A miniature gauge reading -0.1 to 0.2 MPa needs its dial: 3,000 a year, with no money for press dies. The pointer turns clockwise through 270 degrees, evenly, with zero 45 degrees left of the top. Its tip reaches 8.4 mm from the axis. Marks are wanted every 0.01 MPa, at least 1 mm apart, and zero must stand out. The viewing opening is 21.2 mm across.

The dial lies on a flat plate in a 24.4 mm bore, and a ring of 22.6 mm inside diameter presses on its edge. Two M1.2 screws, 2 mm long with 1.8 mm heads, hold it. They sit 2.9 mm from the axis, at 18 and 198 degrees anticlockwise from the right, and need at least 1 mm of thread in the plate. The pointer's 1.1 mm shank turns in the middle, under a 5.2 mm disc that hides what lies below. The gauge stays readable for years indoors.

The laser can engrave the scale and cut the blank from stock sheet, so no die is needed. I use 0.8 mm 5052 aluminium, which leaves the screws 1.2 mm of thread. It is painted white, and the 0.3 mm deep grooves are filled with black, so the marks cannot rub off.

Thirty divisions over 270 degrees are 9 degrees each. Short ticks run from 8.1 to 9.2 mm radius, so they are 1.27 mm apart at their closest and the pointer's tip just reaches them. Every fifth tick is longer and twice as wide. Zero is an empty box instead of a tick, one division to each side, which is found at a glance.

From ticks alone nobody could read a pressure, so -0.1, 0, 0.1 and 0.2 are engraved too, 1.2 mm high and centred 5.5 mm from the axis in line with their marks. There they lie between the screw heads, which reach out to 3.8 mm, and the long ticks, which begin at 7.2 mm. MPa stands in the scale's gap at the bottom, 8 mm from the axis. The type is bold, with strokes about 0.2 mm wide, nearly as wide as the short ticks. At zero the pointer covers the 0, but the box still shows.

The disc is 24.2 mm across, so it fits the bore and the ring bears on its edge. The 4.8 mm centre hole hides under the pointer's disc. The two 1.3 mm screw slots run into it, and the heads bear on the metal round them.

CAD program (build123d, mm):

```python
"""Dial."""

from build123d import *

P_LOW = -0.1
P_HIGH = 0.2
SWEEP = 270
TURN_LOW = SWEEP * P_LOW / (P_HIGH - P_LOW)
SCALE_START = 90 + SWEEP / 2
ZERO_ANGLE = SCALE_START + TURN_LOW
WINDOW_D = 24.2
DIAL_T, DIAL_HOLE, ENGRAVE = 0.8, 4.8, 0.3
SCALE_R, ARC_W, DIVISIONS, MAJOR_EVERY = 9.2, 0.45, 30, 5
MAJOR_R, MAJOR_W, MINOR_R, MINOR_W = 7.2, 0.5, 8.1, 0.25
DIVISION = SWEEP / DIVISIONS
TICKS = [SCALE_START - k * DIVISION for k in range(DIVISIONS + 1)]
MAJORS = [a for a in TICKS[::MAJOR_EVERY] if round(a - ZERO_ANGLE)] + [ZERO_ANGLE - DIVISION, ZERO_ANGLE + DIVISION]
MINORS = [a for k, a in enumerate(TICKS) if k % MAJOR_EVERY and round(abs(a - ZERO_ANGLE)) > DIVISION]
FIGURE_R, UNIT_R, TYPE_SIZE = 5.5, 8, 1.67  # type of this size has figures 1.2 high
FIGURES = [*zip(("-0.1", "0", "0.1", "0.2"), TICKS[::2 * MAJOR_EVERY], 4 * [FIGURE_R]), ("MPa", -90, UNIT_R)]
DIAL_SCREW_R, DIAL_SCREW_ANGLE, DIAL_SCREW_CLEAR = 2.9, 18, 1.3

with BuildPart() as dial:
    with BuildSketch():
        Circle(WINDOW_D / 2)
        Circle(DIAL_HOLE / 2, mode=Mode.SUBTRACT)
        SlotCenterToCenter(2 * DIAL_SCREW_R, DIAL_SCREW_CLEAR, rotation=DIAL_SCREW_ANGLE, mode=Mode.SUBTRACT)
    extrude(amount=DIAL_T)
    with BuildSketch(Plane.XY.offset(DIAL_T)):
        for r, first, angle in (SCALE_R - ARC_W / 2, SCALE_START, -SWEEP), (MAJOR_R + ARC_W / 2, ZERO_ANGLE + DIVISION, -2 * DIVISION):
            with BuildLine():  # the scale's arc, and the floor of the zero box
                CenterArc((0, 0), r, first, angle)
            trace(line_width=ARC_W)
        for angles, r, width in (MAJORS, MAJOR_R, MAJOR_W), (MINORS, MINOR_R, MINOR_W):
            with Locations(*[Rot(0, 0, a) * Pos(r, 0) for a in angles]):
                Rectangle(SCALE_R - r, width, align=(Align.MIN, Align.CENTER))
        Circle(SCALE_R, mode=Mode.INTERSECT)
        for text, angle, r in FIGURES:
            with Locations(Vector(r, 0).rotate(Axis.Z, angle)):  # all stand upright
                Text(text, TYPE_SIZE, font_style=FontStyle.BOLD, align=(Align.CENTER, Align.CENTER))
    extrude(amount=-ENGRAVE, mode=Mode.SUBTRACT)

result = dial.part
```
